This block is the centre of a manipulator leg's lower universal joint. A 35 mm rod slides through it. Datum: where the rod's axis (z) crosses the pivot axis (y).
- Two guide bushes, 42 mm outside, go 15 mm deep into top and bottom.
- Pivots at y = ±40: each has a pilot of 30 x 4 mm and one M8 screw reaching 17 mm in.
- Clamping collar on top at z = 35: five M4 on a 66 mm circle, at 60 to 300 degrees. A 10 mm drive shaft passes at x = 32.
- Bracket below at z = -48: four M6 at x, y = ±27.
- Guide key from the side x = -40: a 50 mm round plug centred at z = -7, its face 18 mm from the rod's axis. Four M6 lie 15 mm sideways and 29 mm up and down from its centre.
- Twist about z: 410 N m. Thrust: 860 N.
- The yoke's ears stand 112 mm apart.
- Three a year, dry room.

All the leg's twist passes from key to pivots through this block, so the seats' positions matter more than strength. It is milled from solid 6061, 80 mm square and 83 mm high, with 18 mm corner radii, and anodised black with its fits masked.

A 42 mm bore runs right through for both bushes. They occupy the top and bottom 15 mm. The key's 50 mm bore lies between them, with 1 to 2 mm to spare at each end, and breaks into the rod's bore so that the key can reach the rod. It goes 1 mm deeper than the key's face.

Each pivot gets a 30 mm recess, 4.5 mm deep, so that its flange seats on the block's side before the pilot bottoms. The M8 thread behind it has about 12 mm of engagement. An 11 mm hole clears the drive shaft.

Sides and main bore are cut in one set-up. The recesses and the key's seat are then bored from the axis found in that bore.

The model, in CadQuery:

```python
"""Gimbal block."""

import math
import cadquery as cq

EDGE = 0.5  # lead-in chamfer
SHORT = 0.5
PITCH = {4: 0.7, 5: 0.8, 6: 1, 8: 1.25, 10: 1.5, 25: 1.5}
TAP_DRILL = {4: 3.3, 5: 4.2, 6: 5, 8: 6.8, 10: 8.5}
TRUNNION_PILOT_D = 30
TRUNNION_PILOT_L = 4
GIMBAL_W, GIMBAL_R, GIMBAL_TOP, GIMBAL_BOTTOM = 80, 18, 35, -48
BUSH_D = 42
COLLAR_BOLT_R = 33
GUIDE_Z = -7
GUIDE_D = 50
GUIDE_FACE = 18
GUIDE_SCREW_XY = (15, 29)
BRACKET_SCREW_XY = 27
RACK_LINE = 16
WORM_D = 32
FEED_HOLE = 11
WORM_X = RACK_LINE + WORM_D / 2
TAPPED = {"cover": 12, "cap": 14, "collar": 12, "key": 17, "bracket": 14, "block": 16, "plug": 10, "neck": 14, "pin": 12, "lug": 20, "lid": 18, "nipple": 8, "fixture": 10, "side": 8, "top": 17, "draw": 20, "rod": 22}


def ring_of(radius, count, start=0):
    """Points on a bolt circle."""
    return [(radius * math.cos(a := math.radians(start + 360 * k / count)), radius * math.sin(a)) for k in range(count)]


def pairs(xs, y):
    """Points on both sides of the x axis."""
    return [(x, side * y) for x in xs for side in (1, -1)]


def drilled_for(size, depth):
    """Depth of the tap drill for a blind thread."""
    return depth + math.ceil(3 * PITCH[size])


def tapped(places, size, depth):
    """Cutters for blind threads, down from each current place."""
    thread = places.circle(size / 2).extrude(-depth)
    drill = places.circle(TAP_DRILL[size] / 2).extrude(-drilled_for(size, depth))
    return thread.union(drill)


COLLAR_POINTS = ring_of(COLLAR_BOLT_R, 6)[1:]  # the worm's shaft takes the sixth place
GUIDE_POINTS = pairs((GUIDE_SCREW_XY[0], -GUIDE_SCREW_XY[0]), GUIDE_SCREW_XY[1])

# block with the bush bore, chamfered at both ends
body = (
    cq.Workplane("XY", origin=(0, 0, GIMBAL_BOTTOM))
    .rect(GIMBAL_W, GIMBAL_W)
    .extrude(GIMBAL_TOP - GIMBAL_BOTTOM)
    .edges("|Z")
    .fillet(GIMBAL_R)
    .faces(">Z")
    .workplane(origin=(0, 0, 0))
    .hole(BUSH_D)
    .edges(cq.selectors.RadiusNthSelector(-1))
    .chamfer(EDGE)
)

# trunnion pilots and their cross hole
body = (
    body.faces("<Y")
    .workplane(origin=(0, 0, 0))
    .hole(TRUNNION_PILOT_D, TRUNNION_PILOT_L + SHORT)
    .faces(">Y")
    .workplane(origin=(0, 0, 0))
    .hole(TRUNNION_PILOT_D, TRUNNION_PILOT_L + SHORT)
    .faces("<Y or >Y")
    .edges("%CIRCLE")
    .chamfer(EDGE)
    .faces("<Y")
    .workplane(origin=(0, 0, 0))
    .hole(8)
)

# feed hole
body = body.faces(">Z").workplane(origin=(0, 0, 0)).center(WORM_X, 0).hole(FEED_HOLE)

# guide bore, whose chamfer runs out into the rounded corners
guide_depth = GIMBAL_W / 2 - GUIDE_FACE + 1
guide = (
    cq.Workplane("XY", origin=(-GIMBAL_W / 2, 0, GUIDE_Z))
    .polyline([
        (0, 0),
        (0, GUIDE_D / 2 + 1),
        (1, GUIDE_D / 2),
        (guide_depth, GUIDE_D / 2),
        (guide_depth, 0),
    ])
    .close()
    .revolve(360, (0, 0, 0), (1, 0, 0))
)
body = body.cut(guide)

# threads in the top, the bottom and the guide face
top = cq.Workplane("XY", origin=(0, 0, GIMBAL_TOP))
bottom = cq.Workplane(cq.Plane((0, 0, GIMBAL_BOTTOM), (1, 0, 0), (0, 0, -1)))
side = cq.Workplane(cq.Plane((-GIMBAL_W / 2, 0, GUIDE_Z), (0, -1, 0), (-1, 0, 0)))

result = (
    body.cut(tapped(top.pushPoints(COLLAR_POINTS), 4, TAPPED["collar"]))
    .cut(tapped(bottom.rarray(2 * BRACKET_SCREW_XY, 2 * BRACKET_SCREW_XY, 2, 2), 6, TAPPED["bracket"]))
    .cut(tapped(side.pushPoints(GUIDE_POINTS), 6, TAPPED["key"]))
)
```
